This link joins a robot's shoulder to its elbow, 1,500 a year, in coolant splash: two gearboxes seat on one plane, the datum, with parallel axes 790 mm apart, the shoulder's with a 184 mm pilot 38 mm high and 16 M10 threads on a 206 mm circle, the elbow's with a 126 mm pilot 12 mm high and 12 M8 screws on 148 mm that enter from its own side, and the link closes both grease rooms, with M8 plugs in their grease outlets, two at the shoulder and one at the elbow. The shoulder gives 3,060 N·m at the peak, and some 95 kg hangs 130 mm to the gearboxes' side of the plane. A stop block's 72 × 30 mm tenon, 26 mm deep, 120 mm toward the elbow and 48 mm forward of the shoulder axis, pushes tangentially along its length with 71 kN; a lug 93 to 124 mm from the elbow axis must be stopped at 29 kN on the shoulder's side, and a 27 mm cable bundle runs along the far face in two saddles, each on two M4 screws, under a sheet cover on six M5 screws, with an M5 earth screw beside it. Two M12 screws hold the stop block, and an 8 mm pin at the forward point of each screw circle clocks its gearbox.

The load hangs to one side, so the link is twisted as well as bent. A closed box resists both: 120 mm wide at the waist, with 12 mm inner and outer walls. At 3,060 N·m it bends at about 20 MPa.

A356 keeps down the weight that the shoulder lifts. Sand casting forms the closed room round one core, which stands on three 32 mm prints through the inner face. Left open to the splash, their holes let in coolant, and with the link upright most of a litre can stand in the room below the lowest. So each hole is bored to 35 mm, and a steel core plug is pressed in with sealant, flush with the face. The four saddle threads and the earth screw's also run through into the room, so those five screws go in with thread sealant; the saddles and the earth wire's lug keep their earth contact on bare milled beds. Hub and head swell to 246 and 186 mm round the gearboxes' screw circles. Both pilots are bored from the same side, into blind seats with O-ring glands that hold the grease.

The casting stays solid behind the stop block's pocket, where 71 kN on 30 × 24 mm is 99 MPa, as the face there lies 2 mm behind the datum. Under the head a 30 mm square boss, 22 mm high, meets the elbow's lug. With 29 kN acting 13 mm up, its root sees 84 MPa.

A 62 mm trough along the outer face takes the cable between two rails, which also stiffen the box.

The part in build123d (millimetres):

```python
"""Upper arm. The shoulder axis (J2) is the x axis and the gearboxes seat at x = 128; z points to the elbow axis (J3), y forward."""

import math
from functools import cache
from typing import NamedTuple
from build123d import *

X, Y, Z = Vector(1, 0, 0), Vector(0, 1, 0), Vector(0, 0, 1)
SIDES = (1, -1)  # of a middle line


class Holes(NamedTuple):
    """Like holes: their mouths (or the seats of their screws' heads) and the way out of the metal."""
    at: list
    out: Vector
    kind: str  # tapped, clear, reamed or plain
    size: float
    depth: float
    through: bool = False
    sink: tuple = (0, 0)  # counterbore or spot face above the mouth: across, high
    drilled: float = 0  # a passage that goes on below a thread
    pitch: float = 0  # where it isn't the shop's usual one for the size


class Seat(NamedTuple):
    """A stepped bore: (across, deep) from its mouth."""
    at: tuple
    out: Vector
    steps: list


class Groove(NamedTuple):
    """An O-ring's gland in a flat face."""
    at: tuple
    out: Vector
    bore: float


class Pocket(NamedTuple):
    """A milled flat: its floor, its size, its corner radius and the height that is cleared."""
    floor: Plane
    long: float
    wide: float
    corner: float
    high: float


def polar(r, degrees):
    return r * math.cos(math.radians(degrees)), r * math.sin(math.radians(degrees))


def facing(at, out, spin=0):
    """The plane at a point whose normal is out."""
    side = Y if abs(out.X) > 0.9 else X
    return Plane(at, x_dir=(side - out * side.dot(out)).rotate(Axis((0, 0, 0), out), spin), z_dir=out)


def circle(at, out, across, count, start=0, skip=()):
    return [facing(at, out).from_local_coords(polar(across / 2, start + 360 * k / count)) for k in range(count) if k not in skip]


def oblong(u0, u1, v0, v1, r=0):
    return [(u0, v0, r), (u1, v0, r), (u1, v1, r), (u0, v1, r)]


def clear(at, out, size, grip, sunk=0):
    """Clearance holes, from the seats of the heads through the grip."""
    return Holes([Vector(p) for p in at], out, "clear", size, grip, True, (SINK[size] if sunk else 0, sunk))


def tapped_under(holes, depth, through=False, gap=0):
    """The threads that the screws in those clearance holes go into."""
    return Holes([p - holes.out * (holes.depth + gap) for p in holes.at], holes.out, "tapped", holes.size, depth, through)


def port(at, out, size, passage, sunk=3):
    """Spot-faced threads for plugs and fittings, with the passage behind them."""
    return Holes([Vector(p) for p in at], out, "tapped", size, 12, False, (size + 9, sunk), passage)


def dowelled(at, out, depth, size=6, through=False):
    return Holes([Vector(p) for p in at], out, "reamed", size, depth, through)


def sealed(at, out, *steps):
    """A pilot bore with an O-ring's gland round its mouth."""
    return Seat(at, out, [(steps[0][0] + 2 * GLAND_WIDE, GLAND_DEEP), *steps])


def moved(holes, place):
    return holes._replace(at=[(place * Pos(p)).position for p in holes.at], out=(place * Pos(holes.out)).position - place.position)


ARM_LONG = 790
DRAFT, LEAD_IN = 1.2, 0.5
RP_EIGHTH = 9.728  # pipe thread ISO 7 Rp1/8
PITCH = {4: 0.7, 5: 0.8, 6: 1, 8: 1.25, 10: 1.5, 12: 1.75, 16: 1.5, 60: 2, RP_EIGHTH: 0.907}
CLEAR = {4: 4.5, 5: 5.5, 6: 6.6, 8: 9, 10: 11, 12: 13.5, 16: 18}
SINK = {4: 9, 5: 9.5, 6: 11, 8: 14, 10: 17.5, 12: 20, 16: 36}
GLAND_WIDE = 2.8
GLAND_DEEP = 1.6
THIN = 1.52
CASE_CIRCLE = {"J1": 220, "J2": 206, "J3": 148}
BASE_HIGH = 230
PIPE_SEAT = 214
J1_CASE_SEAT = sealed((0, 0, BASE_HIGH), Z, (190, BASE_HIGH - PIPE_SEAT))
ARM_IN, ARM_OUT, HUB_R, HEAD_R, WAIST = 128, 236, 123, 93, 60
ARM_SIDE = [(-130, 178), (-85, 200, 50), (30, 208, 300), (210, ARM_OUT, 300), (715, ARM_OUT, 50), (800, 180, 60), (900, 163)]  # (z, x) of the outer face
ARM_ROOM, ARM_WALL = [(-91, 85, 10), (0, 139, 110), (91, 85, 10), (47, 270, 100), (47, 625, 100), (62, 700, 20), (-62, 700, 20), (-47, 625, 100), (-47, 270, 100)], 12
HEAD_ROOM = [(159, 680), (198, 680), (198, 748, 10), (167, 796, 4), (159, 796, 4)]  # x, z
TROUGH_WIDE, TROUGH_FLOOR, CORE_HOLES, CORE_HOLE = 62, 213, (272, 440, 608), 32
CORE_SEATS = [Seat((ARM_IN + 2, 0, z), -X, [(35, ARM_WALL + 1)]) for z in CORE_HOLES]  # the cast holes are bored through the wall for pressed-in core plugs
BOSS_R, BOSS_ANGLE, BOSS_HIGH = 210, 78, 24  # a boss on the inner face, with a rib that runs out toward the J2 stop
J2_CASE_SEAT, J3_CASE_SEAT = sealed((ARM_IN, 0, 0), -X, (184, 44)), sealed((ARM_IN, 0, ARM_LONG), -X, (126, 18))
J2_CASE_BOLTS = clear(circle((ARM_IN + 48, 0, 0), X, CASE_CIRCLE["J2"], 16, 11.25), X, 10, 48)._replace(sink=(21, 52))
J2_OUTLETS, J3_OUTLET = port([(201, 55 * s, -25) for s in SIDES], X, 8, 32, 6), port([(172, -30, ARM_LONG + 35)], X, 8, 29, 8)  # for grease
J2_STOP_R, J2_STOP_ANGLE, BLOCK_LONG, BLOCK_WIDE, BLOCK_HIGH, TENON, TENON_CORNER = 129, 68, 72, 30, 50, 26, 12
J2_STOP = facing((ARM_IN + TENON, *polar(J2_STOP_R, J2_STOP_ANGLE)), -X, 90 - J2_STOP_ANGLE)
TENON_PLAY = 0.2  # the block seats on its foot; at a blow it shifts until the tenon's end bears
STOP_POCKET = Pocket(J2_STOP, BLOCK_LONG + TENON_PLAY, BLOCK_WIDE + TENON_PLAY, TENON_CORNER, TENON)
STOP_BOLTS = clear([(BLOCK_LONG / 4 * s, 0, BLOCK_HIGH - 13) for s in SIDES], Z, 12, BLOCK_HIGH - 13, 13)
J3_STOP_R, J3_STOP_WIDE, J3_STOP_HIGH = 106, 30, 22  # J3: a boss that is cast under the head, and bears its 29 kN at 85 MPa
J3_STOP = facing((ARM_IN + 2, 0, ARM_LONG - J3_STOP_R), -X)
ARM_EARTH = Holes([Vector(TROUGH_FLOOR - 2, 22, 262)], X, "tapped", 5, ARM_WALL - 2, True)  # on a bare bed under the cover
EARTH_BED = Pocket(facing(ARM_EARTH.at[0] - Z * 9, X, 90), 32, 13, 4, 2.5)
ARM_COVER_BOLTS = clear([(ARM_OUT + THIN, 41 * s, z) for s in SIDES for z in (250, 435, 620)], X, 5, THIN)
J3_FACE = 79
J3_CASE_BOLTS = clear(circle((J3_FACE + 25, 0, ARM_LONG), -X, CASE_CIRCLE["J3"], 12, 15), -X, 8, ARM_IN - J3_FACE - 25)  # in the elbow gearbox's flange; the arm has the threads under them
CASE_DOWELS = {axis: dowelled(circle(seat.at, seat.out, CASE_CIRCLE[axis], 1), seat.out, 10, 8) for axis, seat in (("J1", J1_CASE_SEAT), ("J2", J2_CASE_SEAT), ("J3", J3_CASE_SEAT))}
SADDLE_SPAN = 44
SADDLE_WIDE = 16
SADDLE_BOLTS = clear([(0, s * SADDLE_SPAN / 2, THIN) for s in SIDES], Z, 4, THIN)
ARM_SADDLES = [facing((TROUGH_FLOOR - 2, 0, z), X, 90).location for z in (140, 686)]


def saddle_bed(place):
    return Pocket(Plane(place), SADDLE_WIDE + 6, SADDLE_SPAN + 14, 4, 2.5)


def across_x(x):
    return Plane.YZ.offset(x)


def across_z(z):
    return Plane.XY.offset(z)


def outline(plane, corners):
    """A polygon on a plane; a third number on a corner is its radius."""
    with BuildSketch(plane) as sketch:
        turn = sum(a[0] * b[1] - a[1] * b[0] for a, b in zip(corners, corners[1:] + corners[:1]))
        Polygon(*[c[:2] for c in corners[::1 if turn > 0 else -1]], align=None)
        for u, v, *radius in corners:
            if radius and radius[0]:
                fillet(sketch.vertices().sort_by_distance((u, v, 0))[0], radius[0])
    return sketch.sketch


def turned(profile, plane=Plane.XY, mode=Mode.ADD):
    """Revolves (r, z) corners about the plane's normal."""
    revolve(outline(Plane(plane.origin, x_dir=plane.x_dir, z_dir=-plane.y_dir), profile), Axis(plane.origin, plane.z_dir), mode=mode)


def stepped(start, steps):
    """(r, z) corners of (across, up to) steps."""
    return [(d / 2, z) for (d, end), begin in zip(steps, [start, *(s[1] for s in steps)]) for z in (begin, end)]


def pitch_of(holes):
    return holes.pitch or PITCH[holes.size]


def drill_depth(holes):
    """How far the drill's full diameter goes."""
    return holes.drilled or holes.depth + (0 if holes.through else 2 * pitch_of(holes) if holes.kind == "tapped" else 1)


def drill_size(holes):
    return CLEAR[holes.size] if holes.kind == "clear" else round(holes.size - (pitch_of(holes) if holes.kind == "tapped" else 0.2 * (holes.kind == "reamed")) + 0.001, 1)


def seat_lead(seat):
    """The radius and depth of the edge that leads into a seat."""
    glanded = seat.steps[0][1] == GLAND_DEEP
    return seat.steps[glanded][0] / 2, GLAND_DEEP * glanded


def machine(*features):
    """Bores seats, mills glands and flats, and drills, taps and reams holes in the piece that is being built."""
    down, up = (Align.CENTER, Align.CENTER, Align.MAX), (Align.CENTER, Align.CENTER, Align.MIN)
    for feature in features:
        if isinstance(feature, Seat):
            r, deep = seat_lead(feature)
            wall = [q for p in stepped(0, feature.steps) for q in ([(r + LEAD_IN, deep), (r, deep + LEAD_IN)] if p == (r, deep) else [p])]
            turned([(0, 0), *wall, (0, wall[-1][1])], facing(feature.at, -feature.out), Mode.SUBTRACT)
        elif isinstance(feature, Groove):
            turned(oblong(feature.bore / 2, feature.bore / 2 + GLAND_WIDE, 0, GLAND_DEEP), facing(feature.at, -feature.out), Mode.SUBTRACT)
        elif isinstance(feature, Pocket):
            extrude(outline(feature.floor, oblong(-feature.long / 2, feature.long / 2, -feature.wide / 2, feature.wide / 2, feature.corner)), feature.high, mode=Mode.SUBTRACT)
        else:
            with Locations(*[facing(p, feature.out) for p in feature.at]):
                if feature.kind != "clear":
                    Cylinder(feature.size / 2, feature.depth, align=down, mode=Mode.SUBTRACT)
                if feature.kind == "clear" or not feature.through:
                    Cylinder(drill_size(feature) / 2, drill_depth(feature), align=down, mode=Mode.SUBTRACT)
                if feature.sink[0]:
                    Cylinder(feature.sink[0] / 2, feature.sink[1], align=up, mode=Mode.SUBTRACT)


def arm_plan(x):
    """The upper arm seen along its axes: hub, waist and head, blended."""
    with BuildSketch(across_x(x)) as plan:
        Circle(HUB_R)
        with Locations((0, ARM_LONG)):
            Circle(HEAD_R)
        hub, head = polar(HUB_R, 14), polar(HEAD_R, -12)
        flank = [hub, (WAIST, hub[1] + (hub[0] - WAIST) / math.tan(math.radians(14)), 500),
                 (WAIST, ARM_LONG + head[1] - (head[0] - WAIST) / math.tan(math.radians(12)), 400), (head[0], ARM_LONG + head[1])]
        add(outline(Plane.XY, flank + [(-c[0], *c[1:]) for c in flank[::-1]]))
    return plan.sketch


@cache
def arm_skin():
    with BuildPart() as arm:
        extrude(arm_plan(ARM_IN + 2), ARM_OUT - ARM_IN + 5, taper=DRAFT)
        extrude(outline(Plane.XZ, [(c[1], c[0], *c[2:]) for c in ARM_SIDE] + [(300, ARM_SIDE[-1][0]), (300, ARM_SIDE[0][0])]), 200, both=True, mode=Mode.SUBTRACT)
        fillet([e for e in arm.edges() if e.bounding_box().min.X > ARM_IN + 10 and not (e.geom_type == GeomType.LINE and abs(e.tangent_at(0).Y) > 0.99)], 11)
        fillet(arm.faces().sort_by(Axis.X)[0].edges(), 5)
        for at, r in ((J2_CASE_SEAT.at, 113), (J3_CASE_SEAT.at, HEAD_R - 8)):
            turned(oblong(0, r, 0, 6), facing(at, X))
        side = J3_STOP_WIDE / 2
        extrude(outline(J3_STOP, oblong(-side, side, -side, side, 3)), J3_STOP_HIGH, taper=DRAFT)
        fillet([e for e in arm.edges().filter_by_position(Axis.X, J3_STOP.origin.X - 0.1, J3_STOP.origin.X + 0.1) if (e @ 0.5 - J3_STOP.origin).length < J3_STOP_WIDE * 0.68], 3)
        turned([(0, -BOSS_HIGH), (15, -BOSS_HIGH, 3), (17, 6), (0, 6)], facing((ARM_IN, *polar(BOSS_R, BOSS_ANGLE)), X))
        rib = Plane((ARM_IN, 0, 0), x_dir=(0, *polar(1, BOSS_ANGLE)), z_dir=(0, *polar(1, BOSS_ANGLE + 90)))
        extrude(outline(rib, [(J2_STOP_R + 18, -4), (BOSS_R, -4), (BOSS_R, 20), (BOSS_R - 14, 20, 10)]), 8, both=True)
        half = TROUGH_WIDE / 2
        extrude(outline(across_z(30), [(TROUGH_FLOOR, -half, 2), (250, -half - 2), (250, half + 2), (TROUGH_FLOOR, half, 2)]), 760, mode=Mode.SUBTRACT)
    return arm.part


@cache
def arm_room():
    with BuildPart() as room:
        extrude(outline(across_x(ARM_IN + 2 + ARM_WALL), ARM_ROOM), TROUGH_FLOOR - ARM_IN - 2 - 2 * ARM_WALL)
        fillet([e for face in room.faces().filter_by(Axis.X) for e in face.edges()], 8)
        extrude(outline(Plane.XZ, HEAD_ROOM), 52, both=True)
        for z in CORE_HOLES:
            turned(oblong(0, CORE_HOLE / 2, ARM_IN, ARM_IN + 20), facing((0, 0, z), X))
        extrude(outline(J2_STOP.offset(-35), oblong(-BLOCK_LONG / 2 - 20, BLOCK_LONG, -BLOCK_WIDE / 2 - 12, BLOCK_WIDE * 1.5, 18)), 60, mode=Mode.SUBTRACT)  # solid behind both stops
        extrude(outline(Plane.XZ, oblong(ARM_IN, HEAD_ROOM[0][0], J3_STOP.origin.Z - J3_STOP_WIDE, ARM_LONG, 8)), 70, both=True, mode=Mode.SUBTRACT)
    return room.part


HEAD_THREADS, ARM_COVER_THREADS = tapped_under(J3_CASE_BOLTS, 18), tapped_under(ARM_COVER_BOLTS, 11)
STOP_THREADS = tapped_under(moved(STOP_BOLTS, J2_STOP.location), 26)
TROUGH_THREADS = [tapped_under(moved(SADDLE_BOLTS, place), 10, True) for place in ARM_SADDLES]  # these and the earth's open into the room: their screws take thread sealant

with BuildPart() as arm:
    add(arm_skin())
    add(arm_room(), mode=Mode.SUBTRACT)
    machine(J2_CASE_SEAT, J3_CASE_SEAT, J2_CASE_BOLTS, J2_OUTLETS, J3_OUTLET, STOP_POCKET, EARTH_BED, *CORE_SEATS, *map(saddle_bed, ARM_SADDLES))
    machine(CASE_DOWELS["J2"], CASE_DOWELS["J3"], HEAD_THREADS, STOP_THREADS, ARM_EARTH, ARM_COVER_THREADS, *TROUGH_THREADS)

result = arm.part
```
